An operator starts and ends loading with two push buttons in the table of a load port. Design the plate that carries them, so that both come out upwards for replacement without opening the table.

Each button needs a 22.3 mm hole. It has a 25 mm flange on top and, underneath, a 3 mm thick nut measuring 29 mm over its corners. The aluminium table top is 10 mm thick. It has a passage 73 x 31 mm with round ends, and from the passage's middle, M3 threads at 41 mm left and right. A recess will be milled to suit your plate, within 100 x 42 mm and 5 mm deep.

The surface is wiped daily, so only the buttons may stand above it. Gloved fingers press them. We build 300 ports a year with one plate each.

The nuts must pass through the 73 mm passage with the plate, which limits the button spacing to 44 mm. At 42 mm they pass, and 17 mm stays free between the flanges for a gloved finger.

The plate is 92 x 38 mm. It overlaps the passage by 9.5 mm at each end, so a press on a button is carried by the table top and not by the screws. Its thickness of 3 mm takes the 1.8 mm deep countersinks of two M3 screws, whose heads then lie below the wiped surface.

It is milled from 6061-T6 and anodised like the aluminium around it. The corners have a 5 mm radius, which an ordinary end mill can also cut in the recess.

The model, in build123d:

```python
"""Switch plate."""

from build123d import *

UP = (0, 0, 1)
BACK = (0, 1, 0)
RIGHT = (1, 0, 0)


def both(size, about=0):
    return (about - size, about + size)


def grid(us, vs):
    return [(u, v) for u in us for v in vs]


CLEAR = {2: 2.4, 3: 3.4, 4: 4.5, 5: 5.5, 6: 6.6, 8: 9}
COUNTERSINK = {3: 7, 4: 9.4}
SWITCH_PLATE = (92, 38)
SWITCH_PLATE_T = 3
SWITCH_PLATE_R = 5
SWITCH_BUTTONS, SWITCH_SCREWS = grid(both(21), [0]), grid(both(41), [0])
BUTTON_HOLE = 22.3
BELOW = (Align.CENTER, Align.CENTER, Align.MAX)
CUT = Mode.SUBTRACT


def lying(origin, along, up):
    return Plane(origin, x_dir=along, z_dir=up).location


def spots(out, level, points):
    """Places on a face that looks along out; points give the two other coordinates, in the order x, y, z."""
    axis = [abs(c) for c in out].index(1)
    return [lying((*p[:axis], level, *p[axis:]), BACK if axis == 0 else RIGHT, out) for p in points]


def drilled(places, d, depth):
    with Locations(*places):
        Cylinder(d / 2, depth, align=BELOW, mode=CUT)


def coned(places, d, hole):
    with Locations(*places):
        Cone(hole / 2, d / 2, (d - hole) / 2, align=BELOW, mode=CUT)


def countersunk(places, d, depth):
    drilled(places, CLEAR[d], depth)
    coned(places, COUNTERSINK[d], CLEAR[d])


with BuildPart() as part:
    with BuildSketch():
        RectangleRounded(*SWITCH_PLATE, SWITCH_PLATE_R)
    extrude(amount=-SWITCH_PLATE_T)
    drilled(spots(UP, 0, SWITCH_BUTTONS), BUTTON_HOLE, SWITCH_PLATE_T)
    countersunk(spots(UP, 0, SWITCH_SCREWS), 3, SWITCH_PLATE_T)

result = part.part
```
